The pendulum of a metronome needs a piece on its staff that stops a toothed wheel, lets one tooth go per swing and takes a small push from it each time. The staff is 1.97 mm thick, with a shoulder as datum and a 1 mm cross hole 2.7 mm from it, square to the wheel's plane at mid-swing. The wheel's plane contains the staff's axis; its centre is 19 mm below that axis and 3.2 mm from the shoulder. It has 12 teeth, a tip radius of 16.8 mm and a thickness of 0.8 mm, and its teeth press toward the shoulder. The push should last from about 4.5° before the middle of the swing to 8° after. Normal swing is 19° each way. A tooth presses with 0.06 N, and with 1.7 N if the winding key is forced. The contact is oiled and must outlast thousands of windings of 4,500 beats. We build 2,000 metronomes a year.

Half a tooth pitch on the wheel is 2 x 16.8 x sin 7.5° = 4.4 mm, so two blades stand 4.4 mm apart, on opposite sides of the staff's centre line. Both are milled in one set-up from one roller, 7 mm across and 5.4 mm long, so their spacing and opposition cannot drift in assembly.

Each blade is 1 mm thick. Its flat face holds a tooth; a lip 0.5 mm wide, falling 0.32 mm, takes the push. The lip runs from 0.08 to 0.58 mm off the centre line. With the tooth's half thickness of 0.4 mm at a lever of 2.34 mm, the push lasts from 4.4° before to 7.9° after the middle.

Between the blades the roller is cut down to 1.6 mm from the axis, which clears the tooth tips by 0.6 mm at mid-swing.

Sliding wear decides the material: case-hardening steel at 60 HRC, ground and polished. A 1 mm cross hole takes the pin.

CAD program (OpenSCAD, mm):

```openscad
// Pallet. z runs along the staff from its shoulder; +x points down to the wheel.

$fn = 96;

ESCAPE_TEETH = 12;
ESCAPE_R = 16.8;
BEAT = 180 / ESCAPE_TEETH;  // degrees of the escape wheel
PALLET_D = 7;
PALLET_T = 1;
PALLET_BORE = 2;
PALLET_FLOOR = 1.6;
PALLET_PIN = 1;  // the blades are oiled with clock oil
BLADE_EDGE = 0.08;
LIP_W = 0.5;
LIP = 0.32;  // impulse from 4.5 degrees before to 8 after the middle
PALLET_STEP = round(2 * ESCAPE_R * sin(BEAT / 2) * 10) / 10;  // half a tooth pitch
PALLET_L = PALLET_STEP + PALLET_T;
eps = 0.01;

// The gap (y, z) between the two blades, one to each side of the escape wheel; each locking face ends in an impulse lip.
module gap_profile() {
    polygon([
        [-PALLET_D / 2, -eps],
        [BLADE_EDGE, -eps],
        [BLADE_EDGE, PALLET_T - LIP],
        [BLADE_EDGE + LIP_W, PALLET_T],
        [PALLET_D / 2, PALLET_T],
        [PALLET_D / 2, PALLET_L + eps],
        [-BLADE_EDGE - LIP_W, PALLET_L + eps],
        [-BLADE_EDGE - LIP_W, PALLET_L],
        [-BLADE_EDGE, PALLET_L - LIP],
        [-BLADE_EDGE, PALLET_STEP],
        [-PALLET_D / 2, PALLET_STEP]
    ]);
}

module gap() {
    translate([PALLET_FLOOR, 0, 0])
        rotate([90, 0, 90])
            linear_extrude(PALLET_D)
                gap_profile();
}

module cross_pin() {
    translate([0, 0, PALLET_L / 2])
        rotate([90, 0, 0])
            cylinder(d = PALLET_PIN, h = 2 * PALLET_D, center = true);
}

module pallet() {
    difference() {
        cylinder(d = PALLET_D, h = PALLET_L);
        translate([0, 0, -eps])
            cylinder(d = PALLET_BORE, h = PALLET_L + 2 * eps);
        gap();
        cross_pin();
    }
}

pallet();
```
